This plate at the foot of a drone's mast carries the servos, the lower body and all that hangs from it. Datum: mast axis and the plate's upper face, z up.

- Mast: 15 mm, with a 3 mm key on +x at z = 5, out to radius 9.3. A locknut 25 mm across clamps from below with 6 kN, against a sleeve 18.8 mm across at z = 13.
- Servo frame on top and motor controller below: four M3 screws at radius 34.5, at 45° and every 90°. The controller, 77 mm across, sheds its heat into the plate.
- Lower body: a neck of 92 mm bore and 98 outside, ending at z = −2.5 on an O-ring. Four radial M2.5 screws at z = −7, from 56° every 90°.
- Outer covers hook under the edge, from radius 49.1 outward.
- Servo leads: a 7 mm grommet at x = y = −17.

Landing on one leg brings 30 N m. Wet above, dry below. 300 a year.

A one-leg landing sends 30 N m from the body's rim into a 15 mm mast, so the plate has to be stiff near the middle. I make it 5.5 mm thick out to radius 41 and only 2.5 mm at the edge.

It is turned from 6061, which also spreads the controller's heat. A hub 22 mm across rises 13 mm to the sleeve, giving the mast a long seat, and a broached keyway runs its full length.

A rim 91.7 mm across drops into the body's neck and centres it. The four radial screws are tapped into its 4.5 mm wall. The worst one carries 30 / (2 × 0.046) = 330 N in shear. The flange above, 100 mm across, presses the O-ring and gives the covers 0.9 mm to hook under.

Through holes for the M3 screws and the grommet are drilled in a jig.

The four 3.2 mm holes leave 0.1 mm round their screws, and the keyway's corners reach radius 9.5, past the sleeve's 9.4, so left open both would let rain seep through toward the controller. I seal them at assembly with alkoxy-cure silicone, which doesn't corrode the controller's copper. It goes into the holes with the screws, and the plate's underside is wiped clean before the nut and the controller go on. Once the nut is tight, a bead closes the keyway's upper end against the sleeve. Silicone below the key wouldn't do, for water would pass it through the 0.015 mm gap round the mast.

The part in build123d (millimetres):

```python
"""Deck."""

import math
from build123d import *

Z_DECK = 345
Z_SWASH = 385
DRAFT = 1
MAST_R = 7.5
SLIDE_R = MAST_R + 0.015
COLLAR_R = 11
KEY_W = 3
KEYWAY_DEPTH = 1.9
BALL_W = 12
SWASH_SPACER_L = 21
DECK_T = 2.5
DECK_R = 50
DECK_RIM_R = 45.85
DECK_RIM_H = 8
POST_R = 34.5
DECK_CORE_T = 5.5  # inside its rim the deck is thicker, for the mast bends it there
POSTS, GROMMET_AT, GROMMET_D = (45, 135, 225, 315), (-17, -17), 7
DECK_SCREWS, Z_DECK_SCREW = (56, 146, 236, 326), 338


def polar(r, angle):
    return r * math.cos(math.radians(angle)), r * math.sin(math.radians(angle))


def radial(angle, r, z):
    """A place on the body's side whose z points outward."""
    return Rot(0, 0, angle) * Pos(r, 0, z) * Rot(0, 90, 0)


def corners(points):
    """A closed outline of (r, z) or (r, z, chamfer), with its chamfers drawn."""
    out = []
    for before, p, after in zip(points[-1:] + points, points, points[1:] + points):
        for q in (before, after) if len(p) > 2 else ():
            share = p[2] / math.dist(p[:2], q[:2])
            out.append((p[0] + (q[0] - p[0]) * share, p[1] + (q[1] - p[1]) * share))
        out += [p] * (len(p) == 2)
    return out


def section(points):
    """The half section of a round piece."""
    with BuildSketch(Plane.XZ) as half:
        with BuildLine():
            Polyline(*corners(points), close=True)
        make_face()
    return half.sketch


UP = (Align.CENTER, Align.CENTER, Align.MIN)
DOWN = (Align.CENTER, Align.CENTER, Align.MAX)
CUT = Mode.SUBTRACT
FLIP = Rot(0, 180, 0)
TAN_DRAFT = math.tan(math.radians(DRAFT))


def post(d, z0, z1, places, mode=Mode.ADD, draft=False):
    """Round bosses or holes from z0 to z1 at the given places; drafted ones narrow toward z1."""
    h = abs(z1 - z0)
    with Locations(*[Pos(x, y, z0) * (FLIP if z1 < z0 else Rot()) for x, y in places]):
        if draft:
            Cone(d / 2, d / 2 - h * TAN_DRAFT, h, align=UP, mode=mode)
        else:
            Cylinder(d / 2, h, align=UP, mode=mode)


POST_SPOTS = [polar(POST_R, a) for a in POSTS]


def keyway(z0, z1, bore_r=MAST_R):
    with Locations((0, 0, z0)):
        Box(bore_r + KEYWAY_DEPTH, KEY_W, z1 - z0, align=(Align.MIN, Align.CENTER, Align.MIN), mode=CUT)


DECK_HUB_TOP = Z_SWASH - BALL_W / 2 - SWASH_SPACER_L - Z_DECK
DECK_SECTION = [(SLIDE_R, -DECK_CORE_T, 0.3), (DECK_RIM_R - 4.5, -DECK_CORE_T), (DECK_RIM_R - 4.5, -DECK_T - DECK_RIM_H, 0.3), (DECK_RIM_R, -DECK_T - DECK_RIM_H, 0.6), (DECK_RIM_R, -DECK_T),
                (DECK_R, -DECK_T), (DECK_R, 0, 0.5), (COLLAR_R, 0), (COLLAR_R, DECK_HUB_TOP, 0.5), (SLIDE_R, DECK_HUB_TOP, 0.3)]

with BuildPart() as deck:
    revolve(section(DECK_SECTION), Axis.Z)
    keyway(-DECK_CORE_T, DECK_HUB_TOP)  # its upper end and the four screws' holes are sealed with silicone at assembly
    post(3.2, -DECK_CORE_T, 0, POST_SPOTS, CUT)
    post(GROMMET_D, -DECK_CORE_T, 0, [GROMMET_AT], CUT)
    with Locations(*[radial(a, DECK_RIM_R, Z_DECK_SCREW - Z_DECK) for a in DECK_SCREWS]):
        Cylinder(1.25, 6, align=DOWN, mode=CUT)

result = deck.part
```
